At the end of a row of AA cells, the current has to pass from the minus pole to a lead. This contact presses on the cell's flat end and is held by a brass eyelet in line with the cell: 2.5 mm tube, 4.6 mm flange, whose top stands 0.45 mm above whatever it clamps to the wall. In one place the lead is soldered to the eyelet outside the holder; in the other it is a 0.5 mm wire clamped under the flange. Cells vary, so the space from wall to cell is 2.7 to 4.3 mm. The force should be 2.5 to 6 N for a current of up to 1.5 A, and the cell must never rest on the eyelet. Plan for 40,000 a year, used indoors.

The eyelet sits in the middle of the contact, so the wire starts there and works outward. A three-quarter eye, 2.6 mm inside, lies round the tube and under the flange. Half a turn of about 3 mm radius, flat on the wall, then leads out to the coil's base.

The coil is conical, four turns from 4.4 to 2.6 mm radius. At its tip it is 4.7 mm wide inside, so it can come down round the 4.6 mm flange and not onto it. Pressed solid it is about 1.4 mm high. That is above the flange's top where only the eye is clamped, at 0.95 mm, but not where the lead lies on the eye as well, at up to 1.45 mm. There the solid spring is no sure stop, and it is the space that keeps the cell off the eyelet: at its least, 2.7 mm, it leaves 1.25 mm between them.

In 0.5 mm spring steel wire the rate starts at 0.42 N/mm and rises as the wide turns settle. With a free height of 11.7 mm, that gives about 3.4 N at 4.3 mm of space and 5.1 N at 2.7 mm. Nickel plating keeps the contact clean. Eye and coil are formed from one wire, with no joint to add resistance.

The part in CadQuery (millimetres):

```python
"""End spring. A minus spring with an eye in its own middle, for the eyelet that takes its lead."""

import math
import cadquery as cq

END_PLAY = 0.1
WIRE, COIL_BASE_R, COIL_TIP_R, COIL_TURNS, COIL_PITCH = 0.5, 4.4, 2.6, 4, 2.8
SMALL_EYELET = (2.5, 4.6)
END_EYE_R = (SMALL_EYELET[0] + WIRE + END_PLAY) / 2
EYE_ARC = 270


def cone_coil(start):
    """The coil's centre line at its free length, from that angle on its base."""
    height = COIL_TURNS * COIL_PITCH
    cone = math.atan((COIL_BASE_R - COIL_TIP_R) / height)
    # pitch and height are measured along the slant of the cone
    coil = cq.Wire.makeHelix(
        COIL_PITCH / math.cos(cone),
        height / math.cos(cone),
        COIL_BASE_R,
        center=cq.Vector(0, 0, WIRE / 2),
        angle=-math.degrees(cone),
    )
    return coil.rotate(cq.Vector(0, 0, 0), cq.Vector(0, 0, 1), start)


coil, turn_r = cone_coil(0), (COIL_BASE_R + END_EYE_R) / 2
eye = cq.Edge.makeCircle(
    END_EYE_R, cq.Vector(0, 0, WIRE / 2), angle1=180 - EYE_ARC, angle2=180
)
turn = cq.Edge.makeCircle(
    turn_r, cq.Vector(turn_r - END_EYE_R, 0, WIRE / 2), angle1=180, angle2=360
)
path = cq.Wire.assembleEdges([eye, turn, *coil.Edges()])

spring = (
    cq.Workplane("YZ", origin=(0, -END_EYE_R, WIRE / 2))
    .circle(WIRE / 2)
    .sweep(path, transition="transformed")
)

result = spring
```
